- Upper section of a toy spider's leg, from its hinge inside the body to the knee. The leg only rows in the air.
- Datum: x outward along the leg, z up from the floor.
- Hinge post: 4.6 mm, upright, at x −2. A rib below ends at z 21.45; a fixed bush above starts at z 27.4.
- Drive bar: slides across the leg at z 27.4 to 29.4, with a 3.75 mm slot at x −12. A plate lies over it at z 29.6.
- Body wall: between about x 2 and 4.6, with a notch from z 21.3 up to the shell's edge at z 27.5. Its flanks stop a 7 mm wide root at about ±9°.
- Shin: its end starts at x 46.6, is 7.2 mm wide and runs from z 44 to 65. It enters the knee from below.
- Loads: 7 N up or rearward at the claw, x 113; 70 N outward pull; up to 16 N from the bar.
- 400,000 a year, indoors.

Inside the body the tail has to fit between z 21.45 and 27.4, so it is 5.7 mm high. At the wall it is 7 mm wide. A 7 N lift at the claw bends it there: 7 × 109 mm / 32 mm³ = 24 MPa, with the groove below taken off. ABS stands about 40 MPa, and it moulds and cements well.

The eye is 9.6 mm across with a 4.8 mm bore, which leaves 2.4 mm of wall round the post, and 1.7 mm where the groove below ends inboard of it. A 3.6 mm pin stands 2 mm above the tail, 10 mm inboard of the post, and runs in the bar's slot.

Outside, the thigh is a 7.6 mm thick plate that rises to a 10.6 mm wide knee. It is cored from below by a channel 4 mm wide at the knee, which widens downward by its draft. That keeps the plate's walls near 1.5 mm. The knee's cheeks are still 3.3 mm thick beside the channel, and would sink if they were fed through those walls, so the gate must be at the knee. The knee's cheeks leave a 7.3 mm socket, 0.05 mm a side for cement round the shin.

The part in CadQuery (millimetres):

```python
"""Odd thigh."""

import math
import cadquery as cq

FINE = 0.7  # degrees, on ribs, bosses and in bores
PLAY = 0.2  # on the diameter of a moulded running fit
CEMENT = 0.05  # bond line
SIDES = (1, -1)  # left, right
PIVOT_S, PIN_S = (-2, -14), (-12, -4)  # odd, even
PIVOT_D = 4.6
PIVOT_EYE_D = 9.6
PIN_D = 3.6
TAIL_Z, TAIL_H, ROOT_W = 21.5, 5.7, 7  # a leg, where it passes the wall
TAIL_W, TAIL_FLARE, TAIL_CORE = 5, (-6, -1), (1.4, 2.4)  # further in; the groove under it is so wide and so deep
HIP_EDGE, HIP_W = [[(6.5, TAIL_Z)], [(14.5, TAIL_Z)], [(14.5, 29.6)], [(6.5, 30.6)]], 7.2
LOBE_AT, LOBE_D, LOBE_W = (19.6, 22), 14.6, 10
THIGH_EDGE = [[(17, 18)], [(24.8, 16.2), (29.2, 22), (35.6, 33.4), (40.7, 42)], [(45.5, 44.2)], [(43, 58)], [(32.4, 54)], [(31.2, 50.6), (23.3, 42.7), (16, 33.5), (12.8, 27.5)]]
THIGH_W = 7.6
KNEE_EDGE = [[(30.6, 54.2)], [(44.6, 43), (49.2, 46.2), (52.4, 51.6), (53.3, 58), (51.8, 64.3), (49.4, 68.8)], [(47.3, 70.2)]]
KNEE_W, KNEE_CREASE = 10.6, ((30.6, 54.2), (53.3, 58))
KNEE_LEVELS = ((-5.4, 1.5), (-4.3, 0.55), (-2.3, 0.15), (0, 0), (2.3, 0.15), (4.3, 0.55), (5.4, 1.5))  # across, inset
THIGH_CORE = [[(14.8, 0)], [(48, 0)], [(47.5, 66.8)], [(46, 66.6)], [(33.9, 53.6)], [(33.2, 50), (24.7, 41.6), (17.6, 32.6), (15.2, 28)]]
HIP_CORE, HIP_CORE_W = [[(8.2, 0)], [(16, 0)], [(16, 27.2)], [(8.5, 27.8)]], 2.2
SHIN_ROWS = (((46.6, 44.2), (46.6, 64.9), 3.6), ((53.5, 45.8), (53.5, 65), 3.6), ((60.5, 47), (60.5, 64.3), 3.6), ((67.5, 47.5), (67.5, 62.5), 3.6), ((74.3, 47.3), (74.3, 60), 3.6))
SHIN_CREASE = 0.6
LEG_CORE_W = 4  # at the knee's height; the legs are channels, open below
BAR_T = 2
SIDE_VIEW = cq.Plane.named("XZ")  # sketches in (x, z)
ACROSS = cq.Plane.named("YZ")  # sketches in (y, z), pulled along x


def rise(angle):
    return math.tan(math.radians(angle))


def inset(runs, by):
    """The same outline, further in. An outline is a list of runs: a corner, or the points of a curve."""
    points = [cq.Vector(*p) for run in runs for p in run]
    turn = math.copysign(1, sum(a.cross(b).z for a, b in zip(points, points[1:] + points[:1])))
    moved = []
    for before, p, after in zip(points[-1:] + points, points, points[1:] + points[:1]):
        a, b = (cq.Vector(-v.y, v.x).normalized() * turn for v in (p - before, after - p))
        moved.append(p + (a + b) * (by / (1 + a.dot(b))))
    moved = iter(moved)
    return [[next(moved).toTuple()[:2] for _ in run] for run in runs]


def closed(runs):
    edges = []
    for run, following in zip(runs, runs[1:] + runs[:1]):
        if len(run) > 1:
            edges.append(cq.Edge.makeSpline(run))
        if (run[-1] - following[0]).Length > 1e-6:
            edges.append(cq.Edge.makeLine(run[-1], following[0]))
    return cq.Wire.assembleEdges(edges)


def layered(runs, levels, on):
    """A solid through one outline at several levels (height, inset)."""
    wires = [closed([[on.toWorldCoords((*p, high)) for p in run] for run in inset(runs, by)]) for high, by in levels]
    return cq.Workplane(obj=cq.Solid.makeLoft(wires, True))


def corners(*points):
    return [[p] for p in points]


def oblong(x0, x1, y0, y1):
    return corners((x0, y0), (x1, y0), (x1, y1), (x0, y1))


def pad(runs, width, bevel=0.9):
    """A plate about the side view's plane, with drafted and bevelled edges."""
    flat = width / 2 - bevel
    return layered(runs, ((-width / 2, bevel + 0.1), (-flat, 0.1), (0, 0), (flat, 0.1), (width / 2, bevel + 0.1)), SIDE_VIEW)


def crease(start, end, width, slope):
    """Four facets that meet, on each side, in a ridge from start to end."""
    way = cq.Vector(end[0] - start[0], 0, end[1] - start[1])
    side = width / 2 - 30 * rise(slope)
    section = corners((width / 2, 0), (side, 30), (-side, 30), (-width / 2, 0), (-side, -30), (side, -30))
    return layered(section, ((-20, 0), (way.Length + 20, 0)), cq.Plane((start[0], 0, start[1]), (0, 1, 0), way))


def channel(runs, width, at):
    """The room inside a limb: so wide at one height, and wider downward by its draft."""
    wires = [
        closed([[cq.Vector(x, side * (width / 2 + (at - z) * rise(FINE)), z) for x, z in run] for run in runs])
        for side in SIDES
    ]
    return cq.Workplane(obj=cq.Solid.makeLoft(wires, True))


def knee_socket():
    """The shin's end lies between the knee's cheeks."""
    (x, low), (_, high), half = SHIN_ROWS[1]
    half += CEMENT
    ridge, shoulder = low + (high - low) * SHIN_CREASE, high - 0.26 * half + 2 * CEMENT
    edge = [(half + ridge * rise(0.5), 0), (half, ridge), (0.89 * half, shoulder), (0.45 * half, high + CEMENT)]
    section = corners(*edge, *[(-y, z) for y, z in edge[::-1]])
    return layered(section, ((SHIN_ROWS[0][0][0] - CEMENT, 0), (x + 3, 0)), ACROSS)


def thigh_body():
    knee = layered(KNEE_EDGE, KNEE_LEVELS, SIDE_VIEW).intersect(crease(*KNEE_CREASE, KNEE_W, 1.8))
    rim = LOBE_D / 2
    lobe = (
        cq.Workplane("XY", origin=(LOBE_AT[0], 0, LOBE_AT[1]))
        .polyline([
            (0, -LOBE_W / 2 - 0.1),
            (rim - 0.9, -LOBE_W / 2 - 0.1),
            (rim - 0.1, 0.8 - LOBE_W / 2),
            (rim, 0),
            (rim - 0.1, LOBE_W / 2 - 0.8),
            (rim - 0.9, LOBE_W / 2 + 0.1),
            (0, LOBE_W / 2 + 0.1),
        ])
        .close()
        .revolve(360, (0, 0, 0), (0, 1, 0))
        .intersect(crease((LOBE_AT[0] - rim, LOBE_AT[1] + 2), (LOBE_AT[0] + rim, LOBE_AT[1] - 2), LOBE_W, 4))
    )
    return (
        pad(THIGH_EDGE, THIGH_W)
        .union(pad(HIP_EDGE, HIP_W, 0.5))
        .union(knee)
        .union(lobe)
        .cut(channel(THIGH_CORE, LEG_CORE_W, KNEE_CREASE[1][1]))
        .cut(channel(HIP_CORE, HIP_CORE_W, HIP_CORE[-1][0][1]))
        .cut(knee_socket())
    )


def tail_core(kind):
    """The groove under a tail, which stops short of the pivot's bore."""
    (wide, deep), pivot, rim, hip = TAIL_CORE, PIVOT_S[kind], PIVOT_EYE_D / 2 - 0.4, HIP_CORE[0][0][0] + 1
    runs, top = [(pivot + rim + 2, hip)] + [(PIN_S[0] - 0.7, pivot - rim)] * (not kind), TAIL_Z + deep
    return [channel(corners((x0 - 0.3, 0), (x1 + 0.3, 0), (x1, top), (x0, top)), wide, top) for x0, x1 in runs]


kind = 0

pivot, pin, top = PIVOT_S[kind], PIN_S[kind], TAIL_Z + TAIL_H
inner, outer, rim = min(pivot, pin), HIP_EDGE[0][0][0] + 1, PIVOT_EYE_D / 2

eye = cq.Workplane("XY", origin=(pivot, 0, TAIL_Z)).circle(rim).extrude(TAIL_H)
tail = (
    cq.Workplane("XY", origin=(0, 0, TAIL_Z))
    .moveTo(inner, -TAIL_W / 2)
    .lineTo(TAIL_FLARE[0], -TAIL_W / 2)
    .lineTo(TAIL_FLARE[1], -ROOT_W / 2)
    .lineTo(outer, -ROOT_W / 2)
    .lineTo(outer, ROOT_W / 2)
    .lineTo(TAIL_FLARE[1], ROOT_W / 2)
    .lineTo(TAIL_FLARE[0], TAIL_W / 2)
    .lineTo(inner, TAIL_W / 2)
    .threePointArc((inner - TAIL_W / 2, 0), (inner, -TAIL_W / 2))
    .close()
    .extrude(TAIL_H)
    .union(eye)
    .intersect(layered(oblong(inner - 6, outer + 1, TAIL_Z, top), [(y, abs(y) * rise(FINE)) for y in (-rim - 1, 0, rim + 1)], SIDE_VIEW))
)
pin_post = (
    cq.Workplane("XY", origin=(pin, 0, top - 1))
    .circle(PIN_D / 2)
    .extrude(BAR_T + 1)
    .faces(">Z")
    .edges()
    .chamfer(0.3)
)
bore = cq.Workplane("XY", origin=(pivot, 0, TAIL_Z - 1)).circle((PIVOT_D + PLAY) / 2).extrude(TAIL_H + 2)

leg = tail.union(thigh_body()).union(pin_post).cut(bore)
for groove in tail_core(kind):
    leg = leg.cut(groove)

result = leg
```
